A motor closes a prosthetic thumb by a cord, and a cord can't push. This spring opens the thumb again.

- The thumb swings 90 degrees about a barrel. Round the axis, the barrel leaves a ring-shaped well, 8.3 mm inside, 11.5 outside and 11.6 deep.
- One end must bear in a slot in the thumb, 1.2 mm wide and reaching 9.5 mm from the axis, along a tangent to the coil. The other bears in a notch in the palm, from 5 to 9.9 mm out, on the opposite side.
- Fully open, the thumb's own weight asks 8 N mm; at least twice that is wanted.
- At the closed end the spring may take no more than 60 N mm from the motor.
- A million swings.
- 80 a year.

The torque may only rise from about 20 to 60 N mm over 90 degrees, so the spring must be soft, which means many turns in a shallow well. Ten turns of 0.9 mm spring steel wire at a pitch of 1 mm stand 10.9 mm high and just fit.

On a mean diameter of 9.8 mm the rate is 206,000 x 0.9⁴ / (64 x 9.8 x 10) = 21.6 N mm a radian, or 0.38 a degree. Fitted with 52 degrees of preload, it gives 20 N mm open and 54 at the closed end. The bending stress there is about 800 MPa, moderate for such wire; its life is to be tested.

The coil tightens as the thumb closes. Its inside is 8.9 mm as drawn and 8.8 at the closed end, so it stays clear of the 8.3 mm barrel. Both ends run out as straight tangent legs, 8.9 mm long, that drop into slot and notch without hooks. It is coiled on a wire bender, to its free shape: 9.64 turns on a mean diameter of 10.1 mm. The program draws it as fitted, with the thumb 60 degrees from open and the coil wound up by 52 + 60 = 112 degrees. Coiled as drawn, it would have no preload and wouldn't open the thumb.

CAD program (build123d, mm):

```python
"""Thumb spring, drawn as fitted with the thumb 60 degrees from fully open: wound up 112 degrees from the free shape in which it is coiled."""

import math
from build123d import *

THUMB_POSE = 18
TORSION_WIRE = 0.9
TORSION_R = 4.9
TORSION_TURNS = 10
TORSION_PITCH = 1
TORSION_LEG = 8.9


def sin(angle):
    return math.sin(math.radians(angle))


def cos(angle):
    return math.cos(math.radians(angle))


def polar(radius, angle):
    return radius * cos(angle), radius * sin(angle)


TORSION_WRAP = 360 * TORSION_TURNS - THUMB_POSE
TORSION_RISE = TORSION_PITCH * TORSION_WRAP / 360


def torsion_path():
    helix = Edge.make_helix(TORSION_PITCH, TORSION_RISE, TORSION_R)
    first, last = Vector(0, 1), Vector(*polar(1, TORSION_WRAP + 90))
    return Wire([Edge.make_spline([helix @ 0 - first * TORSION_LEG, helix @ 0], [first, helix % 0]), helix,
                 Edge.make_spline([helix @ 1, helix @ 1 + last * TORSION_LEG], [helix % 1, last])])


path = torsion_path()
with BuildPart() as spring:
    with BuildSketch(Plane(origin=path @ 0, z_dir=path % 0)):
        Circle(TORSION_WIRE / 2)
    sweep(path=path)

result = spring.part
```
